In a hand controller, each of two AA cells needs a fixed contact at its plus end. A spring at the other end pushes the cell onto it with up to 7 N. Datum: the circuit board's back face, z 0, with the cell bay on the −z side; mm.
- Board: 1.2 thick, with a slot 4.5 x 0.6, in which the contact is soldered.
- Cell: axis at z −9.9, plus pip up to 5.5 across. It is put in from the −z end and slides over the contact.
- Case: two ribs stand 6 apart beside the contact. Behind it they form ledges that leave 3.2 free between them, 0.33 behind the plane where the pip must stop.
- Current: 0.5 A at most. Dry rooms, cells changed often, falls of 1 m.
- Yearly need: 120,000.

The other end has the spring, so this contact only has to stand still and conduct. Soft DC01 steel, 0.3 mm thick, is cheap and bends without cracking. It is blanked and bent in a progressive die, then nickel plated against rust and for solder.

The plate is 5.6 mm wide, with 0.2 mm to each rib. It overlaps each ledge by 1.2 mm, so the case bears the spring's 7 N and the knock of a fall, not the solder joint. It keeps its full width down to z −12.5. A pip of average size, 5.1 mm, ends at −12.45.

Beyond that it narrows to a 2.8 mm tongue, bent 30° away from the cell. This fits between the ledges and leads the pip in, so a cell can't catch on a sheared edge.

At the top, a 4 mm tab passes through the slot and stands 0.8 mm out of the board for soldering. Its shoulders stop on the board's back.

CAD program (CadQuery, mm):

```python
"""Cell plate. A narrow tongue at its end leads the cell's pip in."""

import math
import cadquery as cq

SPRING_TAB_LENGTH = 2
PLATE_T, PLATE_WIDTH, PLATE_LENGTH, PLATE_TONGUE, PLATE_BEND, PLATE_RADIUS = 0.3, 5.6, 12.5, (2.8, 2.2), 30, 0.6  # fixed plate at a cell's plus end

PLATE_RUNS, PLATE_TAB = (SPRING_TAB_LENGTH + PLATE_LENGTH + 0.6, PLATE_TONGUE[1]), PLATE_WIDTH - 1.6


def bend_point(radius, angle, run=0):
    """Point (x, z) on the bend at an angle from its start, then a straight run along the tangent."""
    a = math.radians(angle)
    x, z = PLATE_RADIUS, SPRING_TAB_LENGTH - PLATE_RUNS[0]
    return (x - radius * math.cos(a) + run * math.sin(a), z - radius * math.sin(a) - run * math.cos(a))


inner, outer = PLATE_RADIUS, PLATE_RADIUS + PLATE_T

# It stands on the back of the board, z = 0, with the cell on its -x side.
plate = (
    cq.Workplane("XZ")
    .moveTo(0, SPRING_TAB_LENGTH)
    .lineTo(*bend_point(inner, 0))
    .threePointArc(bend_point(inner, PLATE_BEND / 2), bend_point(inner, PLATE_BEND))
    .lineTo(*bend_point(inner, PLATE_BEND, PLATE_RUNS[1]))
    .lineTo(*bend_point(outer, PLATE_BEND, PLATE_RUNS[1]))
    .lineTo(*bend_point(outer, PLATE_BEND))
    .threePointArc(bend_point(outer, PLATE_BEND / 2), bend_point(outer, 0))
    .lineTo(-PLATE_T, SPRING_TAB_LENGTH)
    .close()
    .extrude(PLATE_WIDTH / 2, both=True)
)

for width, z0, z1 in ((PLATE_TAB, 0, 3), (PLATE_TONGUE[0], -PLATE_LENGTH, -PLATE_LENGTH - 5)):
    y = (width / 2 + PLATE_WIDTH) / 2
    plate = plate.cut(
        cq.Workplane("XY", origin=(0, 0, z0))
        .pushPoints([(0, y), (0, -y)])
        .rect(6, PLATE_WIDTH - width / 2)
        .extrude(z1 - z0)
    )

result = plate
```
